Wanted: the front cover of a wheeled treatment cabinet, smooth enough for a clinic. Origin: the cabinet's middle, on the floor.
- It covers heights 132 to 934.
- The frame's plates inside reach 294 mm forward at the foot and 275 at the top; at the seams they reach 263 and 244 mm sideways.
- Seams with the side covers lie 124 mm forward, flush, with a gap of 0.8 mm.
- Each flank carries a stop button with a 22.3 mm mounting size, 116 mm forward and 792 high.
- A vertical light bar, 300 mm long, shines through the front at mid width, centred 567 high.
- People lean on it with 250 N; steel backing stands behind the buttons.
- Pegs and two screws hold it to the plates, in plastic blocks bonded to its inside. With the side covers and the screws out, it lifts 7 mm and comes off forwards. 100 a year, with no budget for large injection moulds.

At this size and number, vacuum forming fits: one hollow tool, 8 mm ABS sheet, then routing and paint. Down to the rear edge of the button's tab, and with its two end walls, the tool has about twice the area of its mouth: 0.85 against 0.43 m2. So the sheet thins to 4 mm on average, the wall as drawn, and to less in the corners, which are to be measured on the first shell. A 4 mm sheet would end near 2. In a hollow tool the outside takes the tool's surface, and that is the side people see.

The flanks open by 1 degree towards the rear, so the shell leaves its tool backwards. The front is bowed, with a radius of 800 mm at the foot and 520 at the top, and runs into corners of 120 to 135 mm. Curvature gives a thin sheet some stiffness against leaning; how far it gives under 250 N needs a test.

The button's centre lies 8 mm behind the seam. So the edge carries a round tab there, of about 33 mm radius, with a 22.5 mm hole, and the button stays on this shell. Elsewhere the edge stops 0.4 mm short of the seam line, half the gap.

A slot 31 x 321 mm with round ends lets the light out.

The part in CadQuery (millimetres):

```python
"""Front shell."""

from math import cos, radians, sin, sqrt, tan
import cadquery as cq

SKIRT, RIM, SHELL = 132, 934, 4
FRONT, HALF, BOW, CORNER = (-308, -288), (277.5, 257), (800, 520), (120, 135)
SEAM_Y = -124
SPLAY = 1
GAP = 0.8
LIGHT_W, LIGHT_Z = 31, (407, 728)
STOP_Y, STOP_Z, STOP_HOLE, STOP_TAB = -116, 792, 22.3, 33  # 22 mm panel hole


def at_height(pair, z):
    return pair[0] + (pair[1] - pair[0]) * (z - SKIRT) / (RIM - SKIRT)


def side_x(y, z):
    return at_height(HALF, z) + (y - SEAM_Y) * tan(radians(SPLAY))


def corner_centre(z):
    """Of the right front corner, which is tangent to the bow and to the side."""
    bow, corner = at_height(BOW, z), at_height(CORNER, z)
    y = at_height(FRONT, z) + corner
    for _ in range(6):
        x = side_x(y, z) - corner / cos(radians(SPLAY))
        y = at_height(FRONT, z) + bow - sqrt((bow - corner) ** 2 - x * x)
    return x, y


def plan(z, inset=0):
    """The cabinet's outline at a height. It ends square at the back."""
    bow, corner = at_height(BOW, z) - inset, at_height(CORNER, z) - inset
    s, c = sin(radians(SPLAY)), cos(radians(SPLAY))
    front = at_height(FRONT, z) + inset
    x, y = corner_centre(z)
    on_bow = (x * bow / (bow - corner), front + bow - (front + bow - y) * bow / (bow - corner))
    on_side = (x + corner * c, y - corner * s)
    end = (side_x(0, z) - inset / c, 0)

    def left(p):
        return -p[0], p[1]

    return (
        cq.Workplane("XY", origin=(0, 0, z))
        .moveTo(*left(on_side))
        .radiusArc(left(on_bow), -corner)
        .radiusArc(on_bow, -bow)
        .radiusArc(on_side, -corner)
        .lineTo(*end)
        .lineTo(*left(end))
        .close()
        .val()
    )


def front_body(inset, past=20):
    sections = [plan(z, inset) for z in (SKIRT - past, RIM + past)]
    return cq.Workplane(obj=cq.Solid.makeLoft(sections, True))


def stop_tab(grow):
    """Seen from the side: all that lies ahead of the seam, with the tab round the stop button."""
    seam, centre = SEAM_Y + grow, STOP_Y - 4
    tab, blend = STOP_TAB + grow, 8 - grow
    # centre of the blend arc, from the centre of the tab
    dy = seam + blend - centre
    dz = sqrt((tab + blend) ** 2 - dy ** 2)
    touch_y, touch_z = centre + dy * tab / (tab + blend), dz * tab / (tab + blend)
    return (
        cq.Workplane("YZ")
        .moveTo(seam - 300, SKIRT)
        .lineTo(seam, SKIRT)
        .lineTo(seam, STOP_Z - dz)
        .radiusArc((touch_y, STOP_Z - touch_z), blend)
        .threePointArc((centre + tab, STOP_Z), (touch_y, STOP_Z + touch_z))
        .radiusArc((seam, STOP_Z + dz), blend)
        .lineTo(seam, RIM)
        .lineTo(seam - 300, RIM)
        .close()
    )


stop_hole = (
    cq.Workplane("YZ")
    .center(STOP_Y, STOP_Z)
    .circle(STOP_HOLE / 2 + 0.1)
    .extrude(400, both=True)
)
light = (
    cq.Workplane("XZ")
    .center(0, sum(LIGHT_Z) / 2)
    .slot2D(LIGHT_Z[1] - LIGHT_Z[0], LIGHT_W, 90)
    .extrude(400)
)

shell = (
    front_body(0)
    .cut(front_body(SHELL))
    .intersect(stop_tab(-GAP / 2).extrude(400, both=True))
    .cut(stop_hole)
    .cut(light)
)

result = shell
```
